One of the sound keys on a toy robot's chest. A child presses it to start a song. Datum: the chest disc's axis, x toward the robot's left, z up; depths are measured from the rear face of the key's guide.

- The guide's hole has its corners at (−5.7, 16.8), (−11, 15.5), (−15.3, 11.5), (−10.2, 8.2) and (−5.7, 11.3) mm, rounded by 1.2 mm, the second by 6.2 mm. The curved chest skin lies about 4 mm in front of the datum face.
- A rubber dome, 6.6 mm across at its base and 3.6 at its top, stands at (−9.6, 12.4). Its top is 1.2 mm behind the datum face, the circuit board 4.2 mm.
- The dome's contact closes after 0.7 mm; to spare it, the travel should end by 1.2 mm.
- On the line to the disc, the rubber mat is open on both sides of the dome: at least from 3.4 to 4.9 mm from the dome's centre, and 2.6 mm wide.
- A child may push with 30 N.
- It must not fall out forwards.
- 100,000 a year.

The key has to slide, press a dome and survive 30 N without crushing it. I mould it in ABS, coloured right through, so there's no paint for fingers to wear off.

The body follows the hole with 0.2 mm of play a side and stands 1.3 mm proud of the chest. It is hollow, with 1.15 mm sides. At its back a bar, 9.6 × 3.4 × 1.2 mm and hollowed with the key, points at the disc. It is longer than the hole is in that direction, so it catches behind the guide and keeps the key in. A 1.2 mm rib across the hollow presses on the dome.

Two legs at the ends of the bar go through the mat's openings and end 1.1 mm above the board. The contact has closed by then, and the legs take the rest of the push: 30 N on two sections of about 2.5 mm² is 6 MPa. They stand outside the body's sides, so the push also bends the bar: 15 N at 1.2 mm from the side, on 3.4 × 1.2² / 6 = 0.82 mm³, is 22 MPa, about half of what ABS bears. Everything draws in one direction, so the mould needs no slides.

The part in CadQuery (millimetres):

```python
"""Upper key right, drawn as the left one and mirrored.

It lies where it sits in the robot: the disc's axis is at x = 0, z = 145.5, the guide's rear face at y = -16.2, and forward is -y.
"""

import math
import cadquery as cq


def oblong(u0, u1, v0, v1, radius=0):
    return [(u0, v0, radius), (u1, v0, radius), (u1, v1, radius), (u0, v1, radius)]


DRAFT = 1.5  # degrees on the chest's shape, which the key's face follows
PIN_DRAFT = 0.6  # degrees on the key's sides, hollow, rib and legs
CHEST_ROWS = ((122.5, 29, -18.5, 15, 0.82), (132, 29.2, -20.2, 15.5, 0.82), (139, 29.7, -22.1, 15.5, 0.8), (146, 30.2, -22.6, 15.5, 0.78), (155, 30.4, -21.6, 15.5, 0.78),
              (162, 30.2, -19.3, 15.3, 0.78), (166.6, 29.8, -16, 14.2, 0.8), (169.6, 29.1, -11.8, 11.8, 0.82), (171.4, 27.8, -7.6, 8.4, 0.82), (172.4, 25.6, -4, 5, 0.82))
DISC_Z = 145.5
KEYS = {"upper": (((5.9, 162, 1), (10.9, 160.8, 6), (15, 157, 1), (10.2, 153.9, 1), (5.9, 156.9, 1)), (9.6, 157.9))}
KEY_PROUD = 1.3
KEY_WALL = 1.15
KEY_TRAVEL = 1.1
KEY_SEAT_Y, KEY_FLANGE, KEY_TAB, KEY_RIB, KEY_LEG = -16.2, 1.2, (9.6, 3.4), 1.2, 1.2
DOME_H = 3
KEY_BOARD_Y = KEY_SEAT_Y + KEY_FLANGE + DOME_H


def slope(degrees):
    return math.tan(math.radians(degrees))


def turn(u, v, degrees, about=(0, 0)):
    """u, v turned anticlockwise, then measured from about."""
    c, s = math.cos(math.radians(degrees)), math.sin(math.radians(degrees))
    return about[0] + u * c - v * s, about[1] + u * s + v * c


def bearing(a, b):
    """The direction from a to b, in degrees."""
    return math.degrees(math.atan2(b[1] - a[1], b[0] - a[0]))


def outline(corners, y, grow=0):
    """A closed outline square to the y axis through corners (x, z, radius), moved outward by grow."""
    spots = [cq.Vector(c[0], c[1], 0) for c in corners]
    hand = math.copysign(1, sum(a.cross(b).z for a, b in zip(spots, spots[1:] + spots[:1])))
    runs = []
    for k, (_, _, rounding) in enumerate(corners):
        come = (spots[k] - spots[k - 1]).normalized()
        go = (spots[(k + 1) % len(spots)] - spots[k]).normalized()
        out = cq.Vector(come.y + go.y, -come.x - go.x, 0) * (hand / (1 + come.dot(go)))
        tip, convex = spots[k] + out * grow, math.copysign(1, come.cross(go).z * hand)
        if rounding:
            radius = max(rounding + grow * convex, 0.2)
            back = radius * math.sqrt((1 - come.dot(go)) / (1 + come.dot(go)))
            runs.append([tip - come * back, tip - (out - out.normalized()) * (radius * convex), tip + go * back])
        else:
            runs.append([tip])
    runs, edges = [[cq.Vector(p.x, y, p.y) for p in run] for run in runs], []
    for run, following in zip(runs, runs[1:] + runs[:1]):
        if len(run) > 1:
            edges.append(cq.Edge.makeThreePointArc(*run))
        if (following[0] - run[-1]).Length > 1e-5:
            edges.append(cq.Edge.makeLine(run[-1], following[0]))
    return cq.Wire.assembleEdges(edges)


def prism(corners, start, end, draft=0, grow=0):
    """The outline drawn along the y axis; it narrows from start to end by the draft."""
    first = outline(corners, start, grow)
    if not draft:
        solid = cq.Solid.extrudeLinear(first, [], cq.Vector(0, end - start, 0))
    else:
        solid = cq.Solid.makeLoft([first, outline(corners, end, grow - abs(end - start) * slope(draft))], True)
    return cq.Workplane(obj=solid)


def even(rows, count):
    """That many rows at even steps, on curves that pass through the given rows and never overshoot them."""
    steps = [math.hypot(b[0] - a[0], max(abs(v - u) for u, v in zip(a[1:5], b[1:5]))) for a, b in zip(rows, rows[1:])]
    rates = [[(v - u) / h for u, v in zip(a, b)] for a, b, h in zip(rows, rows[1:], steps)]
    slopes = [rates[0], *([2 * p * q / (p + q) if p * q > 0 else 0 for p, q in zip(a, b)] for a, b in zip(rates, rates[1:])), rates[-1]]
    starts, out = [sum(steps[:i]) for i in range(len(steps) + 1)], []
    for i in range(count):
        run = i * starts[-1] / (count - 1)
        k = min(sum(start <= run for start in starts), len(steps)) - 1
        t, h = (run - starts[k]) / steps[k], steps[k]
        out.append([(1 + 2 * t) * (1 - t) ** 2 * a + t * (1 - t) ** 2 * h * p + t * t * (3 - 2 * t) * b + t * t * (t - 1) * h * q
                    for a, b, p, q in zip(rows[k], rows[k + 1], slopes[k], slopes[k + 1])])
    return out


def sunk(rows, depth):
    """The rows of the surface that lies depth under the given one, or over it if depth is negative."""
    fine, first, last = even(rows, 400), rows[0][0], rows[-1][0]
    out = []
    for row in even(rows, min(max(round((last - first) / 2.4), 3 * len(rows) // 2), 42)):
        along = first + depth + (row[0] - first) * (last - first - 2 * depth) / (last - first)
        if depth > 0:  # as far as a ball of that radius can roll inside
            near = [(r, math.sqrt(depth**2 - (r[0] - along) ** 2)) for r in fine if abs(r[0] - along) < depth]
            sizes = [way * min(way * r[i] - reach for r, reach in near) for i, way in zip((1, 2, 3, 4), (-1, 1, -1, 1))]
        else:
            sizes = [row[i] - way * depth for i, way in zip((1, 2, 3, 4), (-1, 1, -1, 1))]
        out.append((along, *sizes, row[5]))
    return out


def centred(rows):
    """Rows (z, half width, front, back, fullness) of a body that is symmetric about x = 0."""
    return tuple((z, -half, half, front, back, fullness) for z, half, front, back, fullness in rows)


def chest_body(depth=0):
    """The front half of the chest, parted at y = 0, with draft all round. depth: the surface that far under the skin."""
    rows, sections = sunk(centred(CHEST_ROWS), depth), []
    for k, (place, left, right, front, _, fullness) in enumerate(rows):
        tilt = slope(DRAFT) * (1 - 2 * k / (len(rows) - 1)) ** 3

        def spot(x, y):
            return cq.Vector(x, y, place + tilt * abs(y))

        edges = []
        for end, way in ((right, 1), (left, -1)):
            lean = math.copysign(min(slope(DRAFT) * fullness * abs(front), (1 - fullness) * abs(end)), -end)
            poles = [spot(end, 0), spot(end + lean, fullness * front), spot(fullness * end, front), spot(0, front)]
            edges.append(cq.Edge.makeBezier(poles[::way]))
        edges.append(cq.Edge.makeLine(spot(left, 0), spot(right, 0)))
        sections.append(cq.Wire.assembleEdges(edges))
    return cq.Workplane(obj=cq.Solid.makeLoft(sections))


def key_bar(middle, long, wide, radius=0, out=0):
    """A bar across a key, pointing at the disc; out shifts it away from the disc."""
    return [(*turn(u + out, v, bearing((0, DISC_Z), middle), middle), r) for u, v, r in oblong(-long / 2, long / 2, -wide / 2, wide / 2, radius)]


def key_legs(middle):
    """The outlines of a key's two legs, which land on the board at the end of its travel."""
    return [key_bar(middle, KEY_LEG, KEY_TAB[1] - 1.2, 0.4, way * (KEY_TAB[0] - KEY_LEG - 0.1) / 2) for way in (-1, 1)]


def key_outside(name):
    corners, middle = KEYS[name]
    key = prism(corners, KEY_SEAT_Y + KEY_FLANGE, -26, PIN_DRAFT).intersect(chest_body(-KEY_PROUD))
    key = key.union(prism(key_bar(middle, *KEY_TAB, 0.6), KEY_SEAT_Y + KEY_FLANGE, KEY_SEAT_Y))
    for leg in key_legs(middle):
        key = key.union(prism(leg, KEY_SEAT_Y + KEY_FLANGE, KEY_BOARD_Y - KEY_TRAVEL, PIN_DRAFT))
    return key


def key_inside(name):
    corners, middle = KEYS[name]
    room = prism(corners, KEY_SEAT_Y + KEY_FLANGE, -26, PIN_DRAFT, -KEY_WALL).intersect(chest_body(0.1))
    return room.cut(prism(key_bar(middle, KEY_TAB[0], KEY_RIB), KEY_SEAT_Y + KEY_FLANGE, -26, -PIN_DRAFT))  # presses the dome


piece = key_outside("upper").cut(key_inside("upper"))

result = piece.mirror("YZ")
```
